A drone's charge contacts must all touch the hub's rails, although its four feet are never quite level. Please design the springy piece behind each contact.

The contact has a head 9 mm wide and 1.7 mm thick, with a 4 mm stem on top. It sits in a recess in the foot, 9.4 mm wide, whose seat lies 3.1 mm above the rail when the drone stands. The contact's face is then level with the rail and with the foot's rubber sole. With the drone lifted, the face should stand at least 0.5 mm proud of the sole. The least loaded foot carries about 4 N, and part of that must stay on the rubber. The piece must also keep the contact from falling out. Damp and dust get in. Quantity: 240 a year.

Standing, the gap behind the head is 3.1 − 1.7 = 1.4 mm. A 2 mm sheet is squeezed there by 0.6 mm, and by the same 0.6 mm the contact stands proud when lifted.

A metal spring would need its own seat in so low a gap. A ring of closed-cell foam fills it, takes up little water, and can be bonded to the seat and to the head, so it also retains the contact.

The ring is 9 mm outside, like the head, and 4.4 mm inside, so the stem moves freely. Its area is 48 mm². To leave load on the rubber, the foam must press with less than 4 N / 48 mm² = 0.08 MPa at a squeeze of 30%, which calls for a soft grade.

The foam is squeezed whenever the drone stands. Common closed-cell foam then loses a quarter or more of its squeeze for good, and the contact would stand only 0.6 × 0.75 = 0.45 mm proud, short of the 0.5 mm. The ring must therefore be cut from closed-cell silicone foam with a set of at most a tenth, which leaves 0.54 mm. It is bonded with neutral-cure silicone glue, which doesn't corrode the contact.

It is laser-cut from sheet, so it needs no die.

The model, in build123d:

```python
"""Stud cushion."""

from build123d import *

PLAY = 0.4  # across the ring's hole and the stem, which moves freely in it
STUD_D = 9
STUD_STEM_D = 4
CUSHION_T = 2
ADD, CUT = Mode.ADD, Mode.SUBTRACT
LOW = (Align.CENTER, Align.CENTER, Align.MIN)


def posts(points, d, z0, z1, mode=ADD, plane=Plane.XY):
    """Bosses, or holes, from z0 to z1 above a plane, in the open part."""
    with Locations(*[plane.location * Pos(x, y, min(z0, z1)) for x, y in points]):
        Cylinder(d / 2, abs(z1 - z0), align=LOW, mode=mode)


with BuildPart() as cushion:
    posts([(0, 0)], STUD_D, 0, CUSHION_T)
    posts([(0, 0)], STUD_STEM_D + PLAY, 0, CUSHION_T, CUT)

result = cushion.part
```
